This is the stiff inside of one half of a pool cleaner's scrubbing roller, and it turns a soft bladed sleeve. Measured along the axis from the cleaner's middle, the sleeve runs from 5 to 107 mm; its relaxed bore is 34.8 mm, with three equally spaced keyways 2.6 mm wide that reach a radius of 19.2 mm. The drive comes through an 8 mm hexagon shaft, present from 5 mm outward. A fixed bracket fills the first 2 mm, with a 12 mm hub out to 4.6 mm, and a chassis wall stands at 108.1 mm. If the roller jams, the shaft delivers 1.7 N m. The sleeve is pushed on by hand and must not slip or creep. Submerged in pool water; 40,000 a year.

A tube long enough to back the whole sleeve, from 2.6 to 107.6 mm, clears the bracket and the wall by about 0.5 mm and surrounds the bracket's hub. Polypropylene is light and indifferent to chlorine. I put the only web at the sleeve's half length and part the mould there, so each core has to draw only about half the tube. The outside is 36 mm across in the middle and narrows to 34.9 mm at the ends: that is the draft, and it also lets the 34.8 mm sleeve start easily and then grip. Three keys, 2.5 mm wide at mid-length, carry the torque, so the grip need not. The web holds a hexagon hub 40 mm long. Even if only a quarter of its length bears, a jam of 1.7 N m gives about 11 MPa on its flats. Turned end for end, the same moulding fits the other side of the cleaner.

The part in build123d (millimetres):

```python
"""Roller core. A tube with keys, whose middle web holds a hexagon hub"""

import math
from build123d import *

SLIGHT = math.tan(math.radians(0.6))  # draft of ribs, bores and long walls
HULL_Y = 112
CORE_R = 18
SLEEVE_Y = (5, 107)
HEX = 8


def polar(radius, degrees):
    return radius * math.cos(math.radians(degrees)), radius * math.sin(math.radians(degrees))


def outline(points, at=Plane.XY, inset=0.0):
    """A closed line through corners (u, v) or (u, v, radius), moved inward by inset."""
    spots = [Vector(*p[:2]) for p in points]
    way = math.copysign(1, sum(a.cross(b).Z for a, b in zip(spots, spots[1:] + spots[:1])))
    bends = []
    for k, p in enumerate(spots):
        a, b = (p - spots[k - 1]).normalized(), (spots[(k + 1) % len(spots)] - p).normalized()
        p += Vector(-a.Y - b.Y, a.X + b.X) * (way * inset / (1 + a.dot(b)))
        turn = math.atan2(a.cross(b).Z, a.dot(b))
        if len(points[k]) > 2 and abs(turn) > 1e-6:
            radius = max(points[k][2] - inset * math.copysign(1, turn * way), 0.3)
            reach = radius * math.tan(abs(turn) / 2)
            bends.append([p - a * reach, p + (b - a).normalized() * (radius / math.cos(turn / 2) - radius), p + b * reach])
        else:
            bends.append([p])
    edges = []
    for bend, following in zip(bends, bends[1:] + bends[:1]):
        if len(bend) == 3:
            edges.append(Edge.make_three_point_arc(*bend))
        if (following[0] - bend[-1]).length > 1e-4:
            edges.append(Edge.make_line(bend[-1], following[0]))
    return at * Wire(edges)


def slab(points, *levels, at=Plane.XY, smooth=False):
    """An outline drawn through levels, each a height or (height, inset): an extrusion, with draft or chamfers."""
    levels = [v if isinstance(v, tuple) else (v, 0) for v in levels]
    wires = [outline(points, at.offset(height), inset) for height, inset in levels]
    if len(levels) == 2 and levels[0][1] == levels[1][1]:
        return Solid.extrude(Face(wires[0]), at.z_dir * (levels[1][0] - levels[0][0]))
    return Solid.make_loft(wires, ruled=not smooth)


def turned(points, at=Plane.XY):
    """A profile (r, z), revolved about the z of at."""
    return at * Solid.revolve(Face(outline(points, Plane.XZ)), 360, Axis.Z)


def box(u0, u1, v0, v1, radius=0):
    return [(u, v, radius)[:3 if radius else 2] for u, v in ((u0, v0), (u1, v0), (u1, v1), (u0, v1))]


def hexagon(flats):
    return [polar(flats / math.sqrt(3), 60 * k) for k in range(6)]


def round_about(shape, count, first=0.0):
    return [shape.rotate(Axis.Z, first + 360 * k / count) for k in range(count)]


SLEEVE_MID = sum(SLEEVE_Y) / 2

ends, lean = (2.6, HULL_Y - 4.4), SLIGHT * (SLEEVE_MID - 3)
with BuildPart() as core:
    add(turned([(CORE_R - lean, ends[0]), (CORE_R, SLEEVE_MID), (CORE_R - lean, ends[1]), (CORE_R - 2.6, ends[1]), (CORE_R - 2.6 - lean, SLEEVE_MID + 1.4), (7.4, SLEEVE_MID + 1.4), (7.1, SLEEVE_MID + 20), (0, SLEEVE_MID + 20),
                (0, SLEEVE_MID - 20), (7.1, SLEEVE_MID - 20), (7.4, SLEEVE_MID - 1.4), (CORE_R - 2.6 - lean, SLEEVE_MID - 1.4), (CORE_R - 2.6, ends[0])]))
    add(round_about(slab(box(CORE_R - 1.5, CORE_R + 1.15, -1.25, 1.25), (ends[0], lean), (SLEEVE_MID, 0), (ends[1], lean)), 3))
    add(slab(hexagon(HEX + 0.1), (SLEEVE_MID - 21, -0.22), (SLEEVE_MID, 0), (SLEEVE_MID + 21, -0.22)), mode=Mode.SUBTRACT)

result = core.part
```
